Design the seat between a removable fruit tray and the post that holds it up. The post is 25 mm square aluminium tube with a 2 mm wall, and it ends square under the centre of the tray.

The tray is thin plastic with a flat floor of about 290 x 180 mm. It has four holes for M4 screws, on a rectangle of 140 x 44 mm about its centre. The screws go in from above, and nobody can hold a nut underneath while fitting the tray.

Up to 20 N of fruit may lie on one side, as far as 140 mm from the post's axis. Wet fruit and humid air are normal. We build five a year.

With no access from below, the threads have to be in the plate. At 4 mm thick it gives an M4 screw more than five turns, and no loose nuts are needed.

The plate is 160 x 90 mm, which reaches 10 mm past the screws lengthwise and supports the middle of the thin floor. The worst load is 20 N at 140 mm, or 127.5 mm from the post's face. That is 2.55 N m. The post holds only 25 mm of the plate's width, so we count on a 25 x 4 mm section alone, which gives about 38 MPa. Even where the weld has softened it, 5052 yields only at about 65 MPa.

5052 aluminium welds well to the post and stands damp air without paint. The outline is laser-cut with 10 mm corner radii, and the four holes are then tapped. Tumbling takes the sharp edges off before the plate is welded on.

The model, in CadQuery:

```python
"""Tray plate."""

import cadquery as cq

M4 = 4
TRAY_PLATE, TRAY_SCREWS = (160, 90, 4), (140, 44)

plate = (
    cq.Workplane("XY")
    .box(*TRAY_PLATE, centered=(True, True, False))
    .translate((0, 0, -TRAY_PLATE[2]))
    .edges("|Z")
    .fillet(10)
)

# Round holes
plate = plate.cut(
    cq.Workplane("XY")
    .rarray(*TRAY_SCREWS, 2, 2)
    .circle(M4 / 2)
    .extrude(-TRAY_PLATE[2])
)

result = plate
```
